- Top plate of an upright aluminium post. It carries a laser scanner that must stand level with the post's foot.
- Datum: the post's axis, x across the robot, in mm.
- Post: round tube, 90 outside, 80 inside, ending under this plate. The two are never taken apart.
- Scanner: 3.7 kg, with four M5 threads, 12 deep, in its underside at (±60, ±30). The screws come from below.
- Two cable plugs, 14 across, hang from the scanner at x = ±12 and run down inside the tube.
- Covers leave 80 to each side, and 58 to front and back.
- Inside a cover with an open slot round the scanner, so rain gets in. A film of soft sealant between scanner and plate keeps it out of the tube. The robot drives over ledges.
- One a robot, 200 a year.

I weld the plate to the post. That pulls it out of flat, and the scanner needs a level seat. So the plate is laser-cut from thicker 5052 sheet and welded on. Its top is then faced parallel to the post's foot, down to 6 mm, and the screw holes are drilled after that.

At 6 mm, an M5 × 16 screw reaches 10 mm into the scanner's 12 mm thread and does not bottom.

The outline is 140 × 108 mm with 12 mm corners. The screws lie 67 mm from the axis, 22 mm outside the tube, so a key gets at their heads from below. They keep 7 mm of plate to the nearest edge.

A 50 mm hole in the middle passes both plugs, which reach 19 mm from the axis. It is smaller than the tube's 80 mm bore, so the plate also covers the tube's rim from inside and the weld has full metal above it. The faced ring round the hole takes the sealant under the scanner, which keeps rain off the plugs.

CAD program (build123d, mm):

```python
"""Mast plate. Faced after welding, parallel to the foot plate, so that the scanner stands level."""

import math
from build123d import *

MAST_PLATE = (140, 108, 6)
SCANNER_BOLTS = [(s * 60, t * 30) for s in (-1, 1) for t in (-1, 1)]
CLEAR = {2.5: 2.9, 3: 3.4, 4: 4.5, 5: 5.5, 6: 6.6, 8: 9}
DOWN = (Align.CENTER, Align.CENTER, Align.MAX)
SUB = Mode.SUBTRACT


def sin(degrees):
    return math.sin(math.radians(degrees))


def cos(degrees):
    return math.cos(math.radians(degrees))


def spots(place, points, z=0):
    """Places for a pattern of points that lies z over a place."""
    return [place * Pos(u, v, z) for u, v in points]


def rounded(corners):
    """A face from its corners (u, v, radius)."""
    bends, edges = [], []
    for k, (u, v, r) in enumerate(corners):
        corner = Vector(u, v)
        back, on = ((Vector(*corners[j % len(corners)][:2]) - corner).normalized() for j in (k - 1, k + 1))
        half = back.get_angle(on) / 2
        reach = r * cos(half) / sin(half)
        bends.append((corner + back * reach, corner + (back + on).normalized() * (r / sin(half) - r) if r else None, corner + on * reach))
    for (start, mid, end), (following, _, _) in zip(bends, bends[1:] + bends[:1]):
        if mid is not None:
            edges.append(Edge.make_three_point_arc(start, mid, end))
        if (following - end).length > 1e-4:
            edges.append(Edge.make_line(end, following))
    face = Face(Wire(edges))
    return face if face.normal_at().Z > 0 else -face


def oblong(width, height, r=0, u=0, v=0):
    """A rectangular face with round corners about (u, v)."""
    return rounded([(u + s * width / 2, v + t * height / 2, r) for s, t in ((-1, -1), (-1, 1), (1, 1), (1, -1))])


def disc(d, u=0, v=0):
    return Pos(u, v) * Face(Wire.make_circle(d / 2))


def pad(face, low, high, place=Location(), mode=Mode.ADD):
    """Extrudes a face between two heights over a place, in the piece that is being built."""
    place = place.location if isinstance(place, Plane) else place
    extrude(place * Pos(0, 0, low) * face, high - low, dir=Plane(place).z_dir, mode=mode)


def bore(places, d, depth):
    """Round holes that run down from their places."""
    with Locations(*places):
        Cylinder(d / 2, depth, align=DOWN, mode=SUB)


with BuildPart() as plate:
    pad(oblong(*MAST_PLATE[:2], 12) - disc(50), -MAST_PLATE[2], 0)
    bore(spots(Location(), SCANNER_BOLTS), CLEAR[5], MAST_PLATE[2])

result = plate.part
```
